Inside a robot's elbow, one hollow wheel must take drive from a motor pinion to a long tube, while a separate shaft runs through its middle. Positions are along the axis from the rear face of its bearings, forward positive.

- Pinion: 23 teeth, module 2, 20°, at −31 to −14, 68 mm off the axis. Wanted ratio: about 2:1.
- Bearings: two 6007 (35 by 62 by 14) at 0 to 28, fitted from the front.
- Tube: internal spline, 32 teeth, module 1, 25°, engaging from 44 to 60.
- Inner shaft: 20 mm, in a 37 by 9 bearing at −27, a 30 by 7 seal at −14 and a 26 by 16 needle bearing at 2 (outside diameter by width, from their rear faces). Another gear ends at −31.

Speed is 1,830 rpm, peak torque 63 N m, in grease. Build rate: 400 a year.

At 68 mm centres a 23-tooth pinion leaves 45 teeth, which gives 1.96:1. The teeth are 16 mm wide.

I make wheel and spline one piece, so nothing between them can work loose. It is turned from heat-treated 42CrMo4, and both sets of teeth are hobbed true to the ground seats. Nitriding then hardens them without a quench, so they keep their form at 8.6 m/s.

The bearing seat is 35.02 mm and the spline 33.8 mm over its tips, so the bearings slide over the spline. A shoulder and a circlip hold them. An 11 mm neck behind the spline lets the hob run out.

The bore steps down from the rear, 37, 30, 26 and 21 mm, so the inner shaft's bearing, seal and needles all go in from one side. A circlip closes it. Even at the spline's neck, 29.3 over 21 mm, peak torque gives only 17 MPa.

The model, in CadQuery:

```python
"""Pitch wheel. z runs forward along the axis, and the rear face of its bearings lies at z = -48."""

import math
import cadquery as cq


def polar(r, angle):
    return r * math.cos(math.radians(angle)), r * math.sin(math.radians(angle))


def shaft(start, *runs, edge=0.5, way=1):
    """A turned outline as (diameter, z) from runs of (diameter, end), chamfered at each outside corner."""
    points, z = [], start
    for k, (d, end) in enumerate(runs):
        rises = k == 0 or way * (d - runs[k - 1][0]) > 2 * edge
        falls = k == len(runs) - 1 or way * (d - runs[k + 1][0]) > 2 * edge
        points += [(d - 2 * way * edge, z), (d, z + edge)] if rises else [(d, z)]
        points += [(d, end - edge), (d - 2 * way * edge, end)] if falls else [(d, end)]
        z = end
    return points


def bore(start, *runs, edge=0.5):
    return shaft(start, *runs, edge=edge, way=-1)


MODULE, BACKLASH = 2, 0.12  # all spur gears


class Gear:
    def __init__(self, teeth, start, end, module=MODULE, angle=20, backlash=BACKLASH):
        self.teeth, self.start, self.end = teeth, start, end
        self.module, self.angle, self.backlash = module, angle, backlash


def spline(teeth, start, end, backlash=0.06):
    return Gear(teeth, start, end, 1, 25, backlash)  # involute; 25 degrees in place of the usual 30, for the hob


def major(teeth):
    return teeth.module * (teeth.teeth + 1.8)


def run_out(teeth, way):
    """The neck beside a spline that the hob runs into."""
    start = teeth.end if way > 0 else teeth.start - RUN_OUT
    return teeth.module * (teeth.teeth - 2.7), start, start + RUN_OUT, False


def clip_groove(clip, face, way):
    """For a circlip that lies against a bearing's face, on the side "way" of it."""
    seat, groove, edge, width = clip
    start, end = sorted((face, face + way * (width + 0.1)))
    return groove, start, end, groove > seat


PRESS = 0.04
RUN_OUT = 11


def tip(gear):
    return gear.module * (gear.teeth + 2)


PITCH_WHEEL_TEETH = Gear(45, -78, -62)
# bearings: bore, outside, width
TUBE_BEARING, TAIL_BEARING_X = (35, 62, 14), -48  # a pair of 6007
SHAFT_BEARING = (20, 37, 9)
SHAFT_SEAL = (20, 30, 7)
TAIL_NEEDLE = (20, 26, 16)
# DIN 471 and 472: diameters of seat, groove and free edge, then width
WHEEL_CLIP = (35, 33, 42, 1.5)
BORE_CLIP = (37, 39, 32, 1.5)
QUILL_BORE = 21
TAIL_SPLINE = spline(32, -4, 12)
TAIL_BALL_X, TAIL_SEAL_X, TAIL_NEEDLE_X = -75, -62, -46
PITCH_WHEEL_GROOVES = [
    run_out(TAIL_SPLINE, -1),
    clip_groove(WHEEL_CLIP, TAIL_BEARING_X + 2 * TUBE_BEARING[2], 1),
    clip_groove(BORE_CLIP, TAIL_BALL_X, -1),
]
PITCH_WHEEL = (
    shaft(
        PITCH_WHEEL_TEETH.start,
        (tip(PITCH_WHEEL_TEETH), PITCH_WHEEL_TEETH.end),
        (42, TAIL_BEARING_X),
        (TUBE_BEARING[0] + PRESS / 2, TAIL_SPLINE.start - RUN_OUT),
        (major(TAIL_SPLINE), TAIL_SPLINE.end),
    ),
    bore(
        PITCH_WHEEL_TEETH.start,
        *(
            (outside, x + width)
            for (_, outside, width), x in (
                (SHAFT_BEARING, TAIL_BALL_X),
                (SHAFT_SEAL, TAIL_SEAL_X),
                (TAIL_NEEDLE, TAIL_NEEDLE_X),
            )
        ),
        (QUILL_BORE, TAIL_SPLINE.end),
    ),
)


def turned(outer, inner):
    """Revolves an outline of (diameter, z) about the z axis."""
    section = [(d / 2, z) for d, z in outer + inner[::-1]]
    return cq.Workplane("XZ").polyline(section).close().revolve(360, (0, 0, 0), (0, 1, 0))


def tooth_gaps(gear):
    """Involute gaps, with a tooth on +x."""
    module, pitch = gear.module, gear.module * gear.teeth / 2
    base, root, top = pitch * math.cos(math.radians(gear.angle)), pitch - 1.25 * module, pitch + module + 0.05

    def involute(r):
        angle = math.acos(min(base / r, 1))
        return math.tan(angle) - angle

    def half(r):
        return math.degrees((math.pi * module / 2 + gear.backlash) / (2 * pitch) - involute(pitch) + involute(r))

    start = max(base, root + 0.3 * module)
    outline = cq.Workplane("XY", origin=(0, 0, gear.start))
    for k in range(gear.teeth):
        middle = (k + 0.5) * 360 / gear.teeth
        falling, rising = (
            [polar(r, middle + side * half(r)) for r in (start, (start + top) / 2, top)] for side in (-1, 1)
        )
        outline = outline.lineTo(*falling[2]) if k else outline.moveTo(*falling[2])
        outline = (
            outline.threePointArc(falling[1], falling[0])
            .lineTo(*polar(root, middle - 0.7 * half(root)))
            .lineTo(*polar(root, middle + 0.7 * half(root)))
            .lineTo(*rising[0])
            .threePointArc(rising[1], rising[2])
        )
    ring = cq.Workplane("XY", origin=(0, 0, gear.start)).circle(top + module).extrude(gear.end - gear.start)
    return ring.cut(outline.close().extrude(gear.end - gear.start))


def groove_ring(d, start, end, inside):
    r, away = d / 2, d / 2 + (-4 if inside else 8)
    return cq.Workplane("XY", origin=(0, 0, start)).circle(max(r, away)).circle(min(r, away)).extrude(end - start)


piece = turned(*PITCH_WHEEL)
for groove in PITCH_WHEEL_GROOVES:
    piece = piece.cut(groove_ring(*groove))
for gear in (PITCH_WHEEL_TEETH, TAIL_SPLINE):
    piece = piece.cut(tooth_gaps(gear))

result = piece
```
